A pair of these beams squeezes the lower yoke of a transformer core between them and carries the coils, in hot oil. Taking the beam's face toward the core as x = 0 and its middle as y = z = 0, four M12 studs at 5 kN pass through at y ±495, z ±35; four upright M12 tie rods at 6 kN stand at x 33, y ±195 and ±565, and pull against the underside of a shelf whose top at z 85 bears the coils' blocks, the outermost centred at y ±470. Core feet bolt on below, at z -85, with M10 at x 33, y ±410, and at y ±150 a band drawn to 14 kN runs round both beams over 8 mm round bars, 30 mm long, set into the outer edges; there is room for 1,200 mm of length and 65 mm of depth, and 1,200 beams are needed a year.

Shelf, foot face and a flat back toward the core add up to a channel: 170 mm high, with 55 mm flanges, 1,190 mm long. I bend it from 5 mm S355, with all its holes laser-cut beforehand.

The depth makes it stiff where the outer tie rods pull 95 mm beyond the last block's centre. That moment, 6 kN x 95 mm = 570 Nm, gives about 10 MPa in a section modulus of some 60,000 mm³.

Holes for the M12 rods and studs are 13.5 mm and those for the feet 11 mm, which allows for a stacked core that is never quite to size. At y ±150 both flanges are notched 8 mm deep and 30.5 mm long, so that the round bars sit in the edge and the band runs over a curve. Bare flanges would fold under it, so ribs are welded in there. The outer tie rods need ribs too. A 5 mm flange folds at 355 MPa x 5²/4 = 2.2 Nm for each mm of its length, so 6 kN pulling 28 mm out from the back's inner face takes 76 mm of flange. Spreading at 45° from its washer, the pull of a rod 30 mm from the beam's end finds only some 70 mm. So a 5 mm rib is welded between the flanges 24 mm to either side of each outer rod, at y ±541 and ±589. Over the 48 mm from rib to rib the pull bends the shelf with at most 6 kN x 48 mm / 4 = 72 Nm, and the 41.5 mm of its depth that the hole leaves bear some 90 Nm. The inner rods find some 80 mm, and have the band's ribs 45 mm away. All six ribs reach 48 mm out from the back, with their inner corners cut off to clear the bends. They are cut 0.5 mm short to slip in between the flanges, and the welds close that gap. The channel's open side faces away from the core, where a spanner can reach the nuts.

The model, in FreeCAD:

```python
"""Lower clamp."""

import FreeCAD as App
import Part
from FreeCAD import Vector

wheel_gauge = 820
limb_pitch = 390
core_steps = ((190, 62), (175, 96), (155, 126), (130, 152), (100, 172), (60, 190))  # strip width, stack
core_size = core_steps[0][0]
foot_ys = (-wheel_gauge / 2, wheel_gauge / 2)
clamp_length, clamp_height, clamp_flange, clamp_t, clamp_r, clamp_pad_t = 1190, 170, 55, 5, 10, 2
clamp_x, flange_hole_x = core_size / 2 + clamp_pad_t, 130
stud_sleeve_d = 20
yoke_stud_spots = [(side * (limb_pitch + (core_size + stud_sleeve_d) / 2), z) for side in (-1, 1) for z in (-35, 35)]  # each is drawn up to 5 kN
band_ys = (-150, 150)
band_rest_d = 8
band_rest_length = 30
inner_tie_y = limb_pitch / 2
outer_tie_y = 565
tie_ys = (-outer_tie_y, -inner_tie_y, inner_tie_y, outer_tie_y)
rib_offset, rib_width, rib_snipe, rib_play = 24, 48, clamp_r, 0.5
rib_ys = [side * y for side in (-1, 1) for y in (band_ys[1], outer_tie_y - rib_offset, outer_tie_y + rib_offset)]
clearance = {8: 9, 10: 11, 12: 13.5, 16: 17.5, 30: 31}


def rounded_block(x, height, radius):
    """A full-length block from x to the flange edges, with its two long edges at x rounded."""
    block = Part.makeBox(clamp_flange - x, clamp_length, height, Vector(x, -clamp_length / 2, -height / 2))
    edges = [e for e in block.Edges if abs(e.CenterOfMass.x - x) < 0.01 and abs(e.CenterOfMass.y) < 0.01]
    return block.makeFillet(radius, edges)


def rib(y):
    """A plate welded between the flanges, its inner corners clear of the bends. It is cut shorter by rib_play, and drawn with that gap welded up."""
    half, heel, toe = clamp_height / 2 - clamp_t, clamp_t + rib_snipe, clamp_t + rib_width
    corners = [(clamp_t, rib_snipe - half), (heel, -half), (toe, -half), (toe, half), (heel, half), (clamp_t, half - rib_snipe)]
    points = [Vector(x, y - clamp_t / 2, z) for x, z in corners]
    return Part.Face(Part.makePolygon(points + points[:1])).extrude(Vector(0, clamp_t, 0))


top_holes = [(y, 12) for y in tie_ys]
bottom_holes = [(y, 10) for y in foot_ys]

half = (clamp_height - clamp_t) / 2
clamp = rounded_block(0, clamp_height, clamp_r + clamp_t).cut(
    rounded_block(clamp_t, clamp_height - 2 * clamp_t, clamp_r))

cutters = []
for y, z in yoke_stud_spots:
    cutters.append(Part.makeCylinder(clearance[12] / 2, 2 * clamp_t, Vector(-clamp_t / 2, y, z), Vector(1, 0, 0)))
for z, holes in ((half, top_holes), (-half, bottom_holes)):
    for y, thread in holes:
        cutters.append(Part.makeCylinder(clearance[thread] / 2, 2 * clamp_t, Vector(flange_hole_x - clamp_x, y, z - clamp_t)))
for y in band_ys:
    width = band_rest_length + rib_play
    cutters.append(Part.makeBox(2 * band_rest_d, width, clamp_height,
                                Vector(clamp_flange - band_rest_d, y - width / 2, -clamp_height / 2)))

ribs = [rib(y) for y in rib_ys]  # added after the notches, so that the band's ribs reach under its round bars
result = clamp.cut(cutters).fuse(ribs).removeSplitter()
Part.show(result)
```
